- Two arc magnets line a steel ring of 26.5 mm inside radius. This part pushes them apart, against a fixed stop on the opposite side, and holds them there while their glue cures and afterwards.
- Datum: rotor axis. The magnets span radius 22.1 to 26.46 mm and are 42 mm long.
- The gap between their radial edges is 45° wide and open to one end.
- An armature of 21.5 mm radius turns inside and must never be touched.
- It is put in along the axis, by hand or simple tool, without screws.
- Indoors, 5 to 40 °C, with vibration from the motor.
- Quantity: 30,000 a year.

A spring that pushes two edges apart and slips in from one end can be a hairpin. I bend it from 1.2 mm spring wire, which needs no die and leaves no scrap.

The two straight legs are 24 mm long and bear along the magnets' edges, so the push isn't concentrated at one point of brittle ferrite. They sit in the corners between magnet and ring, 18.7 mm apart on centres; the program draws them at 19.1 mm, 0.2 mm into each magnet's edge. The ring therefore stops them from moving outward.

A half-round bow of 9.55 mm radius joins them. With the legs it makes about 34 mm, which stays within the magnets' length. The bow lies flat, so its middle comes nearest to the armature: 23.5 mm from the axis against 21.5, a gap of 2 mm. The hairpin stands wider when free, and closing it to go in gives the push. The program shows it closed: bent to that shape, it would push with only 0.2 N, less than the 0.5 N that one magnet weighs. It must therefore be bent with its leg ends 12 mm wider, about 31 mm apart on centres. Closing them takes about 7 N and stresses the bow to about 1,360 MPa, which spring wire with a tensile strength of about 1,900 MPa bears.

The part in OpenSCAD (millimetres):

```openscad
// Magnet clip. A hairpin that spreads the magnets against the steel ring and the fixed stop.
//
// Drawn as fitted, not free, with each leg CLIP_BITE into its magnet's edge. The origin is midway between the leg ends;
// the rotor axis runs parallel to Y, at z = CLIP_Z.

$fn = 96;
eps = 0.01;

CAN_R = 30;
CAN_T = 1.5;
CAN_IN = CAN_R - CAN_T;
MAGNET_ARC = 135;
FLUX_RING_T = 2;
FLUX_RING_IN = CAN_IN - FLUX_RING_T;
CLIP_WIRE = 1.2;
CLIP_LEG = 24;
CLIP_BITE = 0.2;

function polar(radius, angle) = [radius * cos(angle), radius * sin(angle)];

CLIP_POS = polar(FLUX_RING_IN - CLIP_WIRE / 2, MAGNET_ARC / 2 + asin((CLIP_WIRE / 2 - CLIP_BITE) / FLUX_RING_IN));
CLIP_R = CLIP_POS[0];
CLIP_Z = CLIP_POS[1];

module leg() {
    rotate([-90, 0, 0])
        cylinder(h = CLIP_LEG + eps, d = CLIP_WIRE);
}

module bend() {
    rotate_extrude(angle = 180)
        translate([CLIP_R, 0])
            circle(d = CLIP_WIRE);
}

module clip() {
    union() {
        for (x = [-CLIP_R, CLIP_R])
            translate([x, 0, 0])
                leg();
        translate([0, CLIP_LEG, 0])
            bend();
    }
}

clip();
```
